A small video camera must sit above the open circuit board of a 37 g quadcopter, tilted up 20 degrees, and survive knocks on its lens and, if possible, a 1 m fall onto it, 0.36 J in all. The mount stands on three seats, 4.8 mm across, at 18 mm from the craft's centre to the right, left and front; an M2 nylon screw rises 2.1 mm out of each and pulls with 2 N. Measured from the centre at seat height, the middle of the camera board's front face lies 5.8 mm forward and 8.4 mm up. Along its axis from that face, the camera has a 14 mm square board behind, a holder 8.6 mm square to 3.6 mm, an 8 mm nose to 5.2 mm, and a screw-in lens whose 10 mm head reaches from 5.6 to 8.4 mm at focus. The lens must be turned for focusing and its thread then reached from the side. Yearly need: 200.

Sintered nylon gives a tough cage in one piece, with feet that can be tapped M2. Each foot is 2.2 mm high, so the screw's tip ends flush after five turns.

The camera goes in from behind, clocked by its square holder, and the lens is screwed in from the front. Between them stand four shoulders, 1.1 mm thick, inside the corner bars. They keep a blow on the lens from pushing the camera out, and bear about 200 N over some 4 mm², more than the legs do. They lie 0.6 mm behind the lens head, so it still reaches focus when the print is 0.3 mm out. The hoop has a 10.3 mm bore and stands 0.2 mm ahead of the glass.

Open windows between the bars let a dab of silicone reach the lens thread. The back plate is 1.6 mm thick at its rim and flares into two arched legs, and a chin runs from the hoop to the front foot. By estimate it first yields at 70 N from above and 35 N at 45 degrees, so a 1 m fall straight onto it can leave it bent.

The model, in FreeCAD:

```python
"""Camera mount."""

import math
import FreeCAD as App
import Part
from FreeCAD import Vector

POST_PITCH = 25.5  # standard whoop board square, turned 45 degrees
POST_R = POST_PITCH / math.sqrt(2)
LEAD_IN = 0.3  # at the mouths that the screws enter
CAMERA_TILT = 20
CAMERA_Y, CAMERA_UP = -5.8, 8.4  # up from the mount's soles
CAMERA_SIDE = 14
CAMERA_CORNER = 0.8
HOLDER_SIDE, HOLDER_L, HOLDER_CORNER = 8.6, 3.6, 2
NOSE_D = 8
LENS_D = 10
LENS_FROM = 5.6
SOLE_D, SOLE_H, SOLE_EDGE_R = 4.4, 2.2, 0.5  # its five turns of thread bear about 100 N; the grommet pulls with 2 N
SOLE_PILOT = 1.6  # sintered at core size and tapped M2: a nylon screw forms its thread in flexible filament, but not in nylon
BACK_T, STEP_SIDE, STEP_T, COLLAR_D = 1.6, 12, 2.4, 14.6
HOOP_D, HOOP_FROM, HOOP_TO = 13.8, 6.2, 8.6  # the hoop's face stands 0.2 before the glass
BAR_AT, BAR_W = 3.9, 2.2
CAMERA_PLAY = 0.3
HOOP_BORE = LENS_D + CAMERA_PLAY
FOCUS_ROOM = 0.6  # the lens can be screwed in so far past its focus
SEAT_FROM, SEAT_TO = HOLDER_L + CAMERA_PLAY, LENS_FROM - FOCUS_ROOM  # four shoulders inside the bars, behind the lens's head
LEG_FACE, LEG_EDGE_R, LEG_BLEND_R = 13.6, 0.9, 2  # outer face from the craft's middle
LEG_ROOT_X, LEG_SWEEP = 8, 47  # the inner face leaves the camera's plane here, at this angle
LEG_ARCH, LEG_CROWN, LEG_TOE, LEG_TOE_H = 2.8, 6.4, 2, 2
FLARE_R, FLARE_DROP = 3, 3.2  # the back plate's sides sweep out into the legs, so far under the camera's axis
CHIN_H, CHIN_W = 5.2, 4.4
CAMERA_PLANE = App.Placement(Vector(0, CAMERA_Y, CAMERA_UP), App.Rotation(Vector(1, 0, 0), 90 - CAMERA_TILT))


def polar(radius, angle):
    return (radius * math.cos(math.radians(angle)), radius * math.sin(math.radians(angle)))


def fillet_polyline(*corners):
    """Edges in the XY plane along corners given as (x, y, fillet radius)."""
    points = [Vector(x, y, 0) for x, y, _ in corners]
    edges = []
    start = points[0]
    for i in range(1, len(points) - 1):
        corner, radius = points[i], corners[i][2]
        u = (points[i - 1] - corner).normalize()
        v = (points[i + 1] - corner).normalize()
        angle = u.getAngle(v) / 2
        enter = corner + u * (radius / math.tan(angle))
        leave = corner + v * (radius / math.tan(angle))
        if start.distanceToPoint(enter) > 1e-6:
            edges.append(Part.LineSegment(start, enter).toShape())
        if radius:
            middle = corner + (u + v).normalize() * (radius / math.sin(angle) - radius)
            edges.append(Part.Arc(enter, middle, leave).toShape())
        start = leave
    edges.append(Part.LineSegment(start, points[-1]).toShape())
    return edges


def rounded_square(side, radius, height):
    """Square block on the XY plane, centred on Z, with rounded upright edges."""
    block = Part.makeBox(side, side, height, Vector(-side / 2, -side / 2, 0))
    return block.makeFillet(radius, [e for e in block.Edges if e.BoundBox.ZLength > height / 2])


POSTS = [polar(POST_R, a) for a in (180, 270, 0, 90)]  # right, front, left, rear

# It first yields at 70 N on the hoop from above and 35 N at 45 degrees, and then stretches rather than cracks.
half = POST_PITCH / 2

# Leg: an arch from the side foot to the front foot, highest where it joins the back plate
arch = Part.Arc(Vector(LEG_TOE - half, 0, 0), Vector(0, LEG_ARCH, 0), Vector(half - LEG_TOE, 0, 0)).toShape()
top = Part.makePolygon([Vector(x, y, 0) for x, y in (
    (half - LEG_TOE, 0), (half, 0), (half, LEG_TOE_H), (1, LEG_CROWN), (3 - half, CHIN_H),
    (1.5 - half, LEG_TOE_H), (-half, LEG_TOE_H), (-half, 0), (LEG_TOE - half, 0),
)])
flank = Part.Face(Part.Wire([arch] + top.Edges)).extrude(Vector(0, 0, -half))
outside = [e for e in flank.Edges if abs(e.CenterOfMass.z) < 1e-6 and isinstance(e.Curve, Part.Line)]
flank = flank.makeFillet(LEG_EDGE_R, sorted(outside, key=lambda e: e.Length)[-2:])
face = App.Placement(Vector(*polar(LEG_FACE, -45), 0), App.Rotation(45, 0, 90))
flank = flank.transformed(face.toMatrix())
flank = flank.common(Part.makeBox(2 * POST_R, 4 * POST_R, 2 * POST_R, Vector(0, -2 * POST_R, -POST_R)))

# Cage: flared back plate with a step and a round collar, four corner bars and the hoop
side = CAMERA_SIDE / 2
flare = side + FLARE_R
low = -FLARE_DROP - 0.5
plate = Part.Face(Part.Wire(fillet_polyline(
    (flare, low, 0), (flare, -FLARE_DROP, 0), (side, -FLARE_DROP, FLARE_R),
    (side, side, CAMERA_CORNER), (-side, side, CAMERA_CORNER),
    (-side, -FLARE_DROP, FLARE_R), (-flare, -FLARE_DROP, 0), (-flare, low, 0), (-side, low, 0),
    (-side, -side, CAMERA_CORNER), (side, -side, CAMERA_CORNER), (side, low, 0), (flare, low, 0),
))).extrude(Vector(0, 0, 2 * BACK_T)).translated(Vector(0, 0, -BACK_T))

collar = Part.makeCylinder(COLLAR_D / 2, STEP_T).common(
    Part.makeBox(STEP_SIDE, 2 * COLLAR_D, STEP_T, Vector(-STEP_SIDE / 2, -COLLAR_D, 0))
)
step = rounded_square(STEP_SIDE, CAMERA_CORNER, STEP_T).fuse(collar).removeSplitter()

bar = rounded_square(BAR_W, 0.4, HOOP_FROM + 1)
bars = [bar.translated(Vector(x, y, 0)) for x in (-BAR_AT, BAR_AT) for y in (-BAR_AT, BAR_AT)]

# A drop shape, whose flanks run down to the chin at 45 degrees
x, y = polar(HOOP_D / 2, -45)
bow = Part.Arc(Vector(x, y, 0), Vector(0, HOOP_D / 2, 0), Vector(-x, y, 0)).toShape()
drop = fillet_polyline(
    (-x, y, 0), (-CHIN_W / 2, y - x + CHIN_W / 2, 1), (CHIN_W / 2, y - x + CHIN_W / 2, 1), (x, y, 0)
)
hoop = Part.Face(Part.Wire([bow] + drop)).extrude(Vector(0, 0, HOOP_TO - HOOP_FROM))
hoop = hoop.makeFillet(0.5, [e for e in hoop.Edges if e.BoundBox.ZLength < 0.1])
hoop = hoop.translated(Vector(0, 0, HOOP_FROM))

cage = plate.multiFuse([step, hoop] + bars).removeSplitter().transformed(CAMERA_PLANE.toMatrix())

# Chin: from the hoop down to the front foot
chin = CAMERA_PLANE.multVec(Vector(0, 1 - HOOP_D / 2, HOOP_TO - 0.2))
chin_profile = Part.makePolygon([Vector(-CHIN_W / 2, y, z) for y, z in (
    (chin.y, chin.z), (chin.y - 0.4, CHIN_H), (chin.y - 0.4, LEG_TOE_H), (chin.y + 4, CHIN_H - 1), (chin.y, chin.z),
)])
chin_block = Part.Face(chin_profile).extrude(Vector(CHIN_W, 0, 0))

mount = cage.multiFuse([chin_block, flank, flank.mirror(Vector(0, 0, 0), Vector(1, 0, 0))]).removeSplitter()

# One face behind: the seat of the camera's board, which curves on into the inner sides of the legs
run, back = polar(2 * POST_R, LEG_SWEEP)
behind = Part.Face(Part.Wire(fillet_polyline(
    (-LEG_ROOT_X - run, back, 0), (-LEG_ROOT_X, 0, LEG_BLEND_R), (LEG_ROOT_X, 0, LEG_BLEND_R),
    (LEG_ROOT_X + run, back, 0), (-LEG_ROOT_X - run, back, 0),
))).extrude(Vector(0, 0, 2 * POST_R)).translated(Vector(0, 0, -POST_R))
seat_plane = App.Placement(CAMERA_PLANE.Base, App.Rotation(Vector(1, 0, 0), -CAMERA_TILT))
mount = mount.cut(behind.transformed(seat_plane.toMatrix())).removeSplitter()

sole = Part.makeCylinder(SOLE_D / 2, SOLE_H)
sole = sole.makeFillet(SOLE_EDGE_R, [e for e in sole.Edges if abs(e.CenterOfMass.z - SOLE_H) < 1e-6])
pilot = Part.makeCylinder(SOLE_PILOT / 2, SOLE_H + 1).fuse(
    Part.makeCone(SOLE_PILOT / 2 + LEAD_IN, SOLE_PILOT / 2, LEAD_IN)
)
feet = [Vector(x, y, 0) for x, y in POSTS[:3]]
mount = mount.multiFuse([sole.translated(p) for p in feet]).removeSplitter()
for p in feet:
    mount = mount.cut(pilot.translated(p))

# The camera goes in from behind, clocked by its square holder, and its lens is screwed in from the front.
camera = [
    rounded_square(HOLDER_SIDE + CAMERA_PLAY, HOLDER_CORNER, SEAT_FROM),
    Part.makeCylinder(HOOP_BORE / 2, SEAT_FROM - BACK_T, Vector(0, 0, BACK_T)),
    Part.makeCylinder(HOOP_BORE / 2, HOOP_TO - SEAT_TO, Vector(0, 0, SEAT_TO)),
    Part.makeCone(HOOP_BORE / 2, HOOP_BORE / 2 + LEAD_IN, LEAD_IN, Vector(0, 0, HOOP_TO - LEAD_IN)),
    Part.makeCylinder((NOSE_D + CAMERA_PLAY) / 2, HOOP_TO),
]
for room in camera:
    mount = mount.cut(room.transformed(CAMERA_PLANE.toMatrix()))

result = mount.removeSplitter()
Part.show(result)
```
